- This is the face of a toy quadcopter: it fills a window in the nose and carries two forward lamps.
- Datum: midway between two 1.6 mm holes in an upright wall behind the window, on that wall's front face. The holes are at x ±3.5 mm and go right through. The wall is 11 mm wide, and about 2 mm thick at the holes.
- Window: z -2.8 to +2.5 mm, 28.0 mm wide at the top and about 25 mm near the bottom.
- The nose's outer surface stands about 1.3 mm ahead of the wall in the middle and curves back at the sides. The face continues it.
- Lamps: 3.0 mm round, with 3.8 mm flanges, at x ±11, z +0.1. Flange fronts lie 3.2 mm behind the wall's face. They go in from behind.
- Only handling loads; dry use.
- 200,000 a year.

The bezel must look like part of the nose and place two lamps, so I mould it in ABS and cement it in. Its face follows the nose's surface, with 0.05 mm of gap to the window all round.

The middle is about 1.3 mm thick, which brings its flat back onto the wall. Toward the lamps the back steps rearward, which leaves about 1 mm behind the recessed eyes. Two 1.55 mm pegs, 2 mm long, enter the wall's holes and place the piece while the cement sets.

Each lamp has a round seat with a 3.05 mm bore, ending where the lamp's flange stops. Ahead of it the bore opens by 5° a side, so it does not shade the lamp. Recessed eye shapes, 0.5 mm deep, surround the lamps. All details face straight forward or back, so two mould halves form them without slides.

The model, in build123d:

```python
"""Nose bezel. Forward is -y and up is +z; the brief's datum lies at (0, -43, 39.7)."""

import functools
import math
from build123d import *

WALL = 1.0
DRAFT, LOW_DRAFT = 1.0, 0.6
PLAY = 0.1
CUT = Mode.SUBTRACT
SEAM_Z = 24.0
HULL = [(0, -45, 70), (15.4, -43.4, 4.5), (15.4, 28.6, 9), (10.8, 37, 6), (0, 38.2, 45)]
TAIL_LEAN = 1.0
BEZEL = [(0, 36.9), (12.6, 37.4, 1), (14.0, 42.2, 0.3), (0, 42.2)]  # x, z
BEZEL_BACK, BEZEL_PAD_W, BEZEL_PEGS, BEZEL_PEG_D = -43.0, 5.8, (3.5, 39.7), 1.6
EYE = [(6.6, 37.7), (12.2, 38.0, 0.6), (13.2, 41.6, 0.3), (8.2, 41.6, 0.3), (8.9, 39.6, 0.5)]
LAMP_AT = (11.0, -39.8, 39.8)
LAMP_D = 3.0
LAMP_SEAT = 1.8


def tan(degrees):
    return math.tan(math.radians(degrees))


def whole(half):
    """A symmetric outline from its +x half."""
    return [*half, *((-c[0], *c[1:]) for c in reversed(half) if c[0])]


def pair(solid):
    return [solid, solid.mirror(Plane.YZ)]


def outline(corners, z=0.0, inset=0.0):
    """A closed wire through corners (x, y, radius), moved inward by inset."""
    points = [Vector(c[0], c[1], z) for c in corners]
    sense = math.copysign(1, sum(a.cross(b).Z for a, b in zip(points, points[1:] + points[:1])))
    runs = []
    for k, corner in enumerate(corners):
        before, after = (points[k] - points[k - 1]).normalized(), (points[(k + 1) % len(points)] - points[k]).normalized()
        turn = math.atan2(before.cross(after).Z, before.dot(after))
        at = points[k] + Vector(0, 0, sense).cross(before + after).normalized() * (inset / math.cos(turn / 2))
        if len(corner) < 3:
            runs.append([at])
            continue
        radius = max(corner[2] - inset * math.copysign(1, turn * sense), 0.2)
        reach = radius * math.tan(abs(turn) / 2)
        runs.append([at - before * reach, at + (after - before).normalized() * (radius / math.cos(turn / 2) - radius), at + after * reach])
    edges = []
    for run, following in zip(runs, runs[1:] + runs[:1]):
        edges += [Edge.make_three_point_arc(*run)] if len(run) > 1 else []
        edges.append(Edge.make_line(run[-1], following[0]))
    return Wire(edges)


def ruled(*wires):
    return Solid.make_loft(list(wires), ruled=True)


def prism(corners, z0, z1, draft=0.0, inset=0.0):
    """An outline drawn from z0 to z1, narrowing on the way by its draft."""
    return ruled(outline(corners, z0, inset), outline(corners, z1, inset + abs(z1 - z0) * tan(draft)))


def along_y(corners, y0, y1, draft=0.0, inset=0.0):
    return Plane.XZ * prism(corners, -y0, -y1, draft, inset)


def box(x0, x1, y0, y1, radius=None):
    return [(x, y, radius) if radius else (x, y) for x, y in ((x0, y0), (x1, y0), (x1, y1), (x0, y1))]


def post(at, d, z0, z1, draft=0.0):
    """A round pin from z0 to z1, narrowing on the way by its draft."""
    plane, height = Plane((at[0], at[1], z0), z_dir=(0, 0, z1 - z0)), abs(z1 - z0)
    return Solid.make_cone(d / 2, d / 2 - height * tan(draft), height, plane) if draft else Solid.make_cylinder(d / 2, height, plane)


def pin_y(at, d, y0, y1, draft=0.0):
    return Plane.XZ * post(at, d, -y0, -y1, draft)


def hull_sides(wall=0.0):
    foot, top = SEAM_Z - 4, 48
    rings = [outline(whole([(x, y - (y > 0) * TAIL_LEAN * (z - SEAM_Z) / (top - SEAM_Z), r) for x, y, r in HULL]), z, wall + (z - SEAM_Z) * tan(DRAFT)) for z in (foot, top)]
    return ruled(*rings)


def bezel_window(inset=0.0, y0=-50, y1=-38):
    return along_y(whole(BEZEL[:-1]), y0, y1, inset=inset)


@functools.cache
def make_nose_bezel():
    x, flange, z = LAMP_AT
    with BuildPart() as part:
        add(hull_sides() & bezel_window(PLAY / 2))
        with BuildPart(mode=CUT):
            add(hull_sides(WALL))
            add([along_y(box(-8, 8, 36, 43), -46, BEZEL_BACK), *pair(pin_y((x, z), LAMP_D + 2 * WALL + 0.2, -46, flange, LOW_DRAFT)), *pair(along_y(box(BEZEL_PAD_W + 0.2, 11, 36, 43), -46, -42.2))], mode=CUT)
        add(prism(box(-20, 20, -39.6, -30), 30, 50), mode=CUT)
        add(pair(along_y(EYE, -46, -41) - hull_sides(0.5)), mode=CUT)
        add(pair(pin_y((x, z), LAMP_D + PLAY / 2, flange + 1, flange - LAMP_SEAT)), mode=CUT)
        add(pair(pin_y((x, z), LAMP_D + PLAY, flange - LAMP_SEAT, -46, -5)), mode=CUT)
        add(pair(pin_y(BEZEL_PEGS, BEZEL_PEG_D - PLAY / 2, BEZEL_BACK, BEZEL_BACK + 2)))
    return part.part


result = make_nose_bezel()
```
